It carries the blade and right finger of a grape-cutting head. Datum: centre of its rail carriage's top; x outward along the rail, y rearward, z up.

- Carriage: 32 mm wide, four M3 threads on a 25 mm square.
- Lead-screw nut: 14 mm body, axis y 40, z 7, flange face at x 2, body 22 mm long toward −x.
- Tie rods, 8 mm, run 15 mm above and below that axis.
- Blade: lies at z 8, M4 screws at x −11, y −82 and −58, cutting at y −70.
- Finger: hangs from z −3, with the slider's arm in its slot, 14.3 mm wide about x −11 and closed at y −92.3; M4 screws at x −11, y −43 and −33.
- Stop pins at y 26 meet it at x −28 and x 2.
- Closing force at the blade: 300 N, 440 N at stall.
- Sap and water; 60 a year.

The blade is 110 mm from the screw's axis, so 300 N turns the slider with 33 N m. Four M3 screws on a 25 mm square would each see 33 / (4 × 0.0177) = 466 N, more than the roughly 350 N they grip by friction. The slider therefore straddles the carriage in a channel 32.12 mm wide, whose walls take the turning load. A 0.5 mm chamfer leads it on.

It is milled from one block of 6061-T6, so the force runs from blade to nut without a joint. The arm is 14 × 11 mm. At its root fillet, 440 N × 44.5 mm gives about 55 MPa.

The nut's boss is 20 mm high and passes between the tie rods with 1 mm above and below. The plate's flat ends just in front of it meet the stop pins. Anodising protects it from sap.

CAD program (OpenSCAD, mm):

```openscad
// Right slider. The axes are the brief's, but the origin is the cutting head's: the brief's datum lies at (33, -18, 109).

$fn = 96;
eps = 0.6;

TIGHT = 0.04;
BAR_Z = 84;
BAR_T = 9;
BLOCK_W = 46;
SCREW_Y = 22;
SCREW_Z = BAR_Z + BAR_T + BLOCK_W / 2;
RAIL_Y = -18;
CARRIAGE = [58.8, 32, 16];  // MGN15H carriage
CARRIAGE_X = 33;
CARRIAGE_HOLES = 25;
// the slider seats on the carriage's top and its rear, reference edge; its channel's close front wall keeps the cut from turning it
CARRIAGE_ROOM = 0.12;
CHANNEL_LEAD_IN = 0.5;
// the plate over the carriage, and the nut's boss behind it
SLIDER_XS = [5, 35, 50];
SLIDER_YS = [-38, 1.5, 10, 34];
SLIDER_ZS = [106, 117, 126];
// the slider's arm inside the finger
REACH_XS = [15, 29];
REACH_Y = -110;
NUT_D = 14;
FINGER_SCREW_YS = [-61, -51];
BLADE_Y = -88;
BLADE_HOLE_DY = 12;
BLADE_SCREW_D = 4;  // tapped M4
CLEAR_3 = 3.4;
CLEAR_4 = 4.5;

BAR_TOP = BAR_Z + BAR_T;
REACH_X = (REACH_XS[0] + REACH_XS[1]) / 2;
SLIDER_SCREW_SEAT = 3.3;
SLIDER_SCREW_HEAD_D = 6;
CHANNEL_YS = [RAIL_Y - CARRIAGE[1] / 2 - CARRIAGE_ROOM, RAIL_Y + CARRIAGE[1] / 2];
BLADE_SCREW_YS = [BLADE_Y - BLADE_HOLE_DY, BLADE_Y + BLADE_HOLE_DY];

low = SLIDER_ZS[0];
top = SLIDER_ZS[1];
boss = SLIDER_ZS[2];

function unit(v) = v / norm(v);

// A square corner at p, between its neighbours a and b, rounded to radius r.
function round_corner(a, p, b, r, steps = $fn / 4) =
    let (u = unit(a - p), v = unit(b - p), centre = p + (u + v) * r)
    [for (i = [0:steps]) let (t = 90 * i / steps) centre - r * (v * cos(t) + u * sin(t))];

// A right-angled outline through [x, y, radius].
module outline(points) {
    n = len(points);
    spots = [for (p = points) [p[0], p[1]]];
    polygon([for (k = [0:n - 1])
        each round_corner(spots[(k + n - 1) % n], spots[k], spots[(k + 1) % n], points[k][2])]);
}

module slider_outline() {
    inner = SLIDER_XS[0];
    boss_x = SLIDER_XS[1];
    outer = SLIDER_XS[2];
    front = SLIDER_YS[0];
    waist = SLIDER_YS[1];
    back = SLIDER_YS[3];
    near = REACH_XS[0];
    far = REACH_XS[1];
    outline([
        [inner, back, 3], [inner, front, 3], [near, front, 5.5],
        [near, REACH_Y, 2], [far, REACH_Y, 2], [far, front, 5.5],
        [outer, front, 3], [outer, waist, 3], [boss_x, waist, 5.5], [boss_x, back, 3]
    ]);
}

// The carriage's channel, with a lead-in at its mouth.
module channel() {
    c = CHANNEL_LEAD_IN;
    front = CHANNEL_YS[0];
    rear = CHANNEL_YS[1];
    seat = BAR_TOP + CARRIAGE[2];
    translate([SLIDER_XS[0] - eps, 0, 0])
        rotate([90, 0, 90])
            linear_extrude(SLIDER_XS[2] - SLIDER_XS[0] + 2 * eps)
                polygon([
                    [front - c - eps, low - eps], [rear + c + eps, low - eps],
                    [rear, low + c], [rear, seat], [front, seat], [front, low + c]
                ]);
}

module through_hole(x, y, d) {
    translate([x, y, low - eps])
        cylinder(d = d, h = top - low + 2 * eps);
}

// The holes for the carriage's, the finger's and the blade's screws, and the nut's bore.
module slider_holes() {
    for (x = [-1, 1] * CARRIAGE_HOLES / 2, y = [-1, 1] * CARRIAGE_HOLES / 2) {
        through_hole(CARRIAGE_X + x, RAIL_Y + y, CLEAR_3);
        translate([CARRIAGE_X + x, RAIL_Y + y, top - SLIDER_SCREW_SEAT])
            cylinder(d = SLIDER_SCREW_HEAD_D, h = SLIDER_SCREW_SEAT + eps);
    }
    for (y = FINGER_SCREW_YS)
        through_hole(REACH_X, y, CLEAR_4);
    for (y = BLADE_SCREW_YS)
        through_hole(REACH_X, y, BLADE_SCREW_D);
    translate([SLIDER_XS[0] - eps, SCREW_Y, SCREW_Z])
        rotate([0, 90, 0])
            cylinder(d = NUT_D - TIGHT, h = SLIDER_XS[1] - SLIDER_XS[0] + 2 * eps);
}

difference() {
    translate([0, 0, low])
        linear_extrude(boss - low)
            slider_outline();
    translate([SLIDER_XS[0] - eps, REACH_Y - eps, top])
        cube([SLIDER_XS[2] - SLIDER_XS[0] + 2 * eps, SLIDER_YS[2] - REACH_Y + eps, boss - top + eps]);
    channel();
    slider_holes();
}
```
